The elbow joint of a robot arm is closed at the back by a plastic cap, and the gap between cap and housing has to be sealed to IP54. The arm is wiped down daily with cleaning agents. The gap is a wedge.

Heights run along the joint's axis, in mm from the axis of the side port. The housing's rim is a slanted plane at −10 on the side opposite the port and −59 at the port. The cap's edge is a second plane, at −24 and −61.5. Both are 116 mm in outside diameter; the housing's rim is 4 mm wide and the cap's 2.5. Inside, keep a diameter of 106 free for the electronics. Screws pull the cap down onto fixed stops, so the gap stays as given and the seal doesn't set it. The seal must stay with the cap when that is taken off. The seam is in plain view.

100 a year.

The gap is 14 mm wide on one side and 2.5 on the other, so no cord or flat sheet fits it. A wedge-shaped ring is compression moulded in EPDM, which stands water and cleaning agents.

Its section is 4 mm thick, from 108 to 116 mm in diameter. It matches the housing's rim, is flush outside until it is squeezed, and leaves the 106 mm inside free. Rubber keeps its volume, so closing the cap widens the section to about 4.5 mm at the wide side and 5 at the narrow one: the ring then stands some 0.25 to 0.5 mm proud outside, and about 107 mm stay free inside.

The free height is 15.75 mm at the wide side and 3.13 at the narrow one. Closing the cap onto its stops squeezes these by 1.75 and 0.63 mm, which is 11 and 20 %. The narrow side gets the larger share because a small error in the rims would use up a thin squeeze there. At the wide side 11 % is already a generous distance.

Both faces are plain planes, so the ring can be glued to the cap's edge and seal against the housing.

The model, in FreeCAD:

```python
"""Elbow gasket."""

import FreeCAD as App
import Part
from FreeCAD import Vector

radius = 58  # outside
WALL = 4  # of the castings

top = -72  # end of the cap
seam = (-10, -59)  # the housing's slanted rim: z opposite the port, z at the port
sash = (14, 2.5)  # width of the cap's gasket at the same two places

bore = radius - WALL
squeeze = (-sash[0] / 8, -sash[1] / 4)  # of the cap's gasket: 11 % where it is wide, 20 % where it is narrow
reach = radius + 1  # half the width of the slanted slab, clear of the ring


def ring(inner, outer, z0, z1):
    base = Vector(0, 0, z0)
    return Part.makeCylinder(outer, z1 - z0, base).cut(Part.makeCylinder(inner, z1 - z0, base))


def slant(behind=(0, 0)):
    """The line of a housing's rim, or one that lies behind it, seen from the side."""
    far, near = seam[0] - behind[0], seam[1] - behind[1]
    middle = (far + near) / 2
    rise = (far - near) / 2 * reach / radius
    return [Vector(-reach, -reach, middle + rise), Vector(reach, -reach, middle - rise)]


upper = slant(squeeze)
lower = slant(sash)
profile = Part.makePolygon([upper[0], upper[1], lower[1], lower[0], upper[0]])
slab = Part.Face(profile).extrude(Vector(0, 2 * reach, 0))

result = ring(bore, radius, top, 0).common(slab)
Part.show(result)
```
